This link joins a survey cable to a towed sonar body. Datum: the tow pin's axis, 12.9 mm bronze, lying across the hull. The pin runs through a 12 mm plate with a 1 mm thrust washer on each face. The plate's top edge is 21 mm above the pin. Its front edge slopes from 55 mm ahead and 19 mm below the pin, at the deck, to 27 mm ahead at the top. The cable brings a half-inch anchor shackle: pin 15.9 mm, jaw 20.6, ears 30.2 across and 12.7 thick. The joint must follow side pulls. The link swings from level ahead to about 120°, and must stop before the shackle hits anything. The pull is 7 kN. In holes further back the link stops 37° up; a level pull at the shackle's bow, 50 mm past its pin, then loads ours with 16 kN. Sea water, 20 a year.

Two eyes at right angles and a crank make this a milled part, from square bar.

Two 9 mm cheeks straddle the plate with a 14.8 mm gap, which leaves 0.8 mm of play beside the washers. Across the pin's eye, 16,000/(2 × 9 × 11) = 81 MPa.

The lug is 18 mm thick for the 20.6 mm jaw, with a 17 mm eye 84 mm from the pin. It's cranked up 20 mm. On a straight lug the shackle's lower ear would reach 10.3 + 12.7 = 23 mm below the pin, into the deck at 19. Stopped 37° up, it bends at the bridge with 7,000 × sin 37° × 72/(32.8 × 18²/6) = 171 MPa, near the 205 MPa at which 316 yields. Across the eye, where 15.8 mm of width is left, it could reach 7,000 × sin 37° × 50/(15.8 × 18²/6) = 247 MPa, a fifth over 316's yield. So the bar is duplex 2205, which yields at 450 MPa, 1.8 times that stress. It mills slower than 316, but pits less in sea water. The finished fork still needs a proof load.

The bridge between the cheeks is the stop. Its slot is cut to two depths. The lower half meets the plate's front edge when the fork lies level. The upper half is nearer the pin and lands on the top edge at 122°. A 6.5 mm radius under the lug just clears the shackle's ear.

The model, in CadQuery:

```python
"""Tow fork, of duplex 2205, since 316 would yield at the shackle's eye. The pin runs along y, and the shackle's pin along z."""

import math
import cadquery as cq

TOW_THICK = 12
BLADE_BASE = 192
BLADE_TOP = 232
BLADE_FRONT = 560
BLADE_CORNER = 588
TOW_HOLE_Y = 615
TOW_HOLE_Z = 211
THRUST_WASHER, FORK_PLAY = (13.2, 24, 1), 0.8
FORK_HEIGHT, FORK_CHEEK, FORK_GAP = 24, 9, TOW_THICK + 2 * THRUST_WASHER[2] + FORK_PLAY  # the tow cable's fork with its pin
FORK_WIDTH = FORK_GAP + 2 * FORK_CHEEK
FORK_EYE, FORK_EYE_D, FORK_LUG = 84, 17, 18  # for the cable's 1/2 in anchor shackle to RR-C-271 (pin 15.9, jaw 20.6, ears 30.2), which swings across the tow pin and takes the side pull
FORK_RISE, FORK_BRIDGE, FORK_THROAT = 20, 62, 6.5  # the lug is cranked up, so that on the stop the shackle's ear and its bolt's head stay off the deck; the bridge's front, and the radius under the lug
FORK_TOP = FORK_RISE + FORK_LUG / 2
FORK_REACH = TOW_HOLE_Y - BLADE_FRONT - (BLADE_CORNER - BLADE_FRONT) * (TOW_HOLE_Z - FORK_HEIGHT / 2 - BLADE_BASE) / (BLADE_TOP - BLADE_BASE)  # lying level, its bridge rests on the blade
FORK_STOP = 43  # the bridge's upper half is nearer the pin, so that aft it lands on the blade before the shackle does
FORK_CROTCHES = [reach - math.sqrt(FORK_GAP ** 2 - TOW_THICK ** 2) / 2 for reach in (FORK_STOP, FORK_REACH)]
FORK_LENGTH = FORK_EYE + FORK_WIDTH / 2
PIN_EYE = 13


def polar(radius, angle):
    return radius * math.cos(math.radians(angle)), radius * math.sin(math.radians(angle))


def fork_side():
    """Seen along the pin: round the eye, up the cheek's back to the lug, and down the bridge."""
    r, knee, under = FORK_HEIGHT / 2, FORK_CROTCHES[0], FORK_TOP - FORK_LUG
    tangent = polar(r, math.degrees(math.atan2(FORK_TOP, -knee) - math.acos(r / math.hypot(knee, FORK_TOP))))
    return (
        cq.Workplane("XZ")
        .circle(PIN_EYE / 2)
        .moveTo(0, -r)
        .threePointArc((r, 0), tangent)
        .lineTo(-knee, FORK_TOP)
        .lineTo(-FORK_LENGTH, FORK_TOP)
        .lineTo(-FORK_LENGTH, under)
        .lineTo(-FORK_BRIDGE, under)
        .lineTo(-FORK_BRIDGE, -r)
        .close()
        .extrude(FORK_WIDTH, both=True)
        .edges("|Y").edges(cq.selectors.NearestToPointSelector((-FORK_BRIDGE, 0, under)))
        .fillet(FORK_THROAT)
        .edges("|Y").edges(cq.selectors.NearestToPointSelector((-FORK_BRIDGE, 0, -r)))
        .fillet(4)
    )


part = (
    cq.Workplane("XY")
    .pushPoints([(-FORK_EYE, 0)])
    .circle(FORK_EYE_D / 2)
    .moveTo(FORK_WIDTH / 2, -FORK_WIDTH / 2)
    .lineTo(FORK_WIDTH / 2, FORK_WIDTH / 2)
    .lineTo(-FORK_EYE, FORK_WIDTH / 2)
    .threePointArc((-FORK_LENGTH, 0), (-FORK_EYE, -FORK_WIDTH / 2))
    .close()
    .extrude(FORK_TOP, both=True)
)
for crotch, way in zip(FORK_CROTCHES, (1, -1)):
    part = part.cut(cq.Workplane("XY").slot2D(2 * crotch + FORK_GAP, FORK_GAP).extrude(way * FORK_TOP))

result = part.intersect(fork_side())
```
